- The forearm of a robot: it links the elbow casting to the ring that carries the wrist.
- Quantity: 2,000 a year.
- Datum: floor of the elbow's socket, z = 0, in mm.
- Elbow: aluminium socket, bore 75.12, z 0 to 22, with a 5 mm dowel hole at 0°, z 11. Its floor is a ledge round a cast opening 73.03 across.
- Wrist ring: aluminium spigot 69.88 across, z 260.6 to 282.6, with its collar's face at 282.6 and a 5 mm dowel hole at 0°, z 271.6.
- The elbow's and the wrist's axes must stay parallel.
- Wires run inside and are fixed to the wall; a cable is strapped outside.
- Bending at the elbow: 50 N m in normal work, 354 N m if the locked arm is forced.
- Sag counts: the arm positions a measuring tool. Low mass helps too.

Stiffness for little mass calls for the largest tube that the socket admits: 75 mm outside, with a 69 mm bore. Extruded 6061-T6 comes close to that and is skimmed and bored from each end.

At the elbow 354 N m gives 354,000 / 11,750 = 30 MPa. In normal work the tube sags by less than 0.07 mm, even if the full 50 N m acted along its whole length.

The elbow end is a plain outside fit in the socket, with a 0.5 mm chamfer to lead it in and keep the adhesive from being scraped off. At the wrist the bore is opened to 70 mm for 23 mm, so the spigot has 0.06 mm of bond all round and 1 mm spare at its tip. The length is 282.6 mm, from socket floor to collar.

A larger chamfer would cost the elbow end its flat seat on that floor: 1 mm would leave it flat only out to 73 mm, and the ledge starts at 73.03 mm, so the chamfer would ride on the cast edge and the depth would vary with the casting. With 0.5 mm the end is flat out to 74 mm and seats on 0.48 mm of ledge all round.

Both dowel holes, 4.98 mm, are reamed in line in one jig. They set the two axes parallel and back the bond.

The model, in CadQuery:

```python
"""Forearm tube."""

import cadquery as cq

FOREARM = 392.25
DOWEL_TIGHT = 0.02
LEAD = 0.5  # lead-in chamfer
SEAM_GAP = 6  # spanner gap between a housing and the part on its output
SMALL_BRANCH = 46.65
FORE_D, FORE_BORE, FORE_SEAT = 75, 69, 70
FORE_COLLAR, FORE_FROM = 3, 54
FORE_LONG = FOREARM - SMALL_BRANCH - SEAM_GAP - FORE_COLLAR - FORE_FROM
LAP = 22  # bonded length in each tube end
LAP_PIN = (5, 10)  # a flush dowel through each lap sets axes 2, 3 and 4 parallel and backs the bond

FORE_PINS = [(0, z) for z in (LAP / 2, FORE_LONG - LAP / 2)]


def forearm_tube_profile():
    r, seat, bore = FORE_D / 2, FORE_SEAT / 2, FORE_BORE / 2
    return [(bore, 0), (r, 0), (r, FORE_LONG), (seat, FORE_LONG), (seat, FORE_LONG - LAP - 1), (bore, FORE_LONG - LAP - 2)]


lap_holes = (
    cq.Workplane("YZ", origin=(FORE_D / 2 + 1, 0, 0))
    .pushPoints(FORE_PINS)
    .circle((LAP_PIN[0] - DOWEL_TIGHT) / 2)
    .extrude(-LAP_PIN[1])
)

tube = (
    cq.Workplane("XZ")
    .polyline(forearm_tube_profile())
    .close()
    .revolve(360, (0, 0), (0, 1))
    .faces("<Z").edges("%CIRCLE").chamfer(LEAD)
    .faces(">Z").edges(cq.selectors.RadiusNthSelector(0)).chamfer(LEAD)
    .faces(">Z").edges(cq.selectors.RadiusNthSelector(-1)).chamfer(0.3)
    .cut(lap_holes)
)

result = tube
```
